A small robot's nose stands on one trailing roller, which must swivel freely through full turns. The part wanted joins that roller to the chassis. Heights are in mm above the floor.
- Chassis socket of ABS: a vertical bore, 6.27 at its lower face (height 29) and 6.1 at its top (height 38). An M4 washer and a 2.9 thread-forming screw from above retain the part.
- The room under the socket is 42 across at its roof and slightly wider below.
- Roller: 24 across, 12 wide over its hub, turning on a 3 mm steel pin at height 12, 7 behind the swivel axis. The pin is pressed in and must not turn.
- Loads: 30 N upward at the roller when someone leans on the car; or 7 N upward with 10 N rearward at a door strip.
- Dust and hair; no lubrication in service.
- 30,000 a year.

Both the stem and its shoulder slide on ABS without grease, so the fork is acetal, moulded in one piece with its stem.

The stem is 6 mm across, tapering to 5.8 mm as the socket does, with about 0.3 mm of play. It ends 0.25 mm above the socket, so the washer clamps the stem and not the chassis. Either load case puts 210 to 220 N mm on the stem's root: 30 × 7, or 10 × 17 + 7 × 7. Round the screw's hole that gives about 10 MPa.

A disc of 32 mm lies 1 mm over the roller and ties the two cheeks together. At the pin the cheeks are 2.65 mm thick and leave the roller's hub 0.25 mm on each side. Their holes are 2.94 mm for a press fit, and one core pin forms both in line. The mould parts round the disc.

The model, in OpenSCAD:

```openscad
// Caster fork.

$fn = 96;

PILOT = 2.3;
CASTER_TRAIL = 7;
CASTER_ROOF = 29;
CASTER_STEM = 6;
CASTER_TOP = 38;
ROLLER_D = 24;
ROLLER_W = 12;
ROLLER_PIN = 3;
FORK_HALF = 8.9;
FORK_R = 16;
FORK_Z = ROLLER_D + 1;

axle = ROLLER_D / 2;

// A drafted hole for a thread-forming screw, from its mouth at z0, where it is a little over d across.
module pilot(d, z0, z1) {
    r = (d + 0.1) / 2;
    translate([0, 0, z1])
        cylinder(h = z0 - z1, r1 = r - (z0 - z1) * tan(0.55), r2 = r);
}

module side_view() {
    r = 0.8;
    offset(r) offset(delta = -r)
        polygon([
            [-11, FORK_Z + 1],
            [12.4, FORK_Z + 1],
            [CASTER_TRAIL + 4.4, axle - 4],
            [CASTER_TRAIL - 3.5, axle - 4]
        ]);
}

// One side of the fork, thinner towards its lower end.
module cheek() {
    y0 = ROLLER_W / 2 + 0.1;
    y1 = FORK_HALF + 0.14;
    z0 = FORK_Z + 1;
    z1 = axle - 5;
    inset = (z0 - z1) * tan(0.6);

    intersection() {
        translate([0, 10, 0]) rotate([90, 0, 0])
            linear_extrude(6) side_view();
        rotate([90, 0, 90])
            linear_extrude(28, center = true)
                polygon([[y0, z0], [y0 + inset, z1], [y1 - inset, z1], [y1, z0]]);
    }
}

difference() {
    union() {
        rotate_extrude()
            polygon([
                [0, FORK_Z],
                [FORK_R, FORK_Z],
                [FORK_R, FORK_Z + 2],
                [5, FORK_Z + 2],
                [4.8, CASTER_ROOF],
                [CASTER_STEM / 2, CASTER_ROOF],
                [CASTER_STEM / 2 - 0.1, CASTER_TOP + 0.25],
                [0, CASTER_TOP + 0.25]
            ]);
        cheek();
        mirror([0, 1, 0]) cheek();
    }
    pilot(PILOT, CASTER_TOP + 1, FORK_Z + 2);
    translate([CASTER_TRAIL, 0, axle]) rotate([90, 0, 0])
        cylinder(h = 22, d = ROLLER_PIN - 0.06, center = true);
}
```
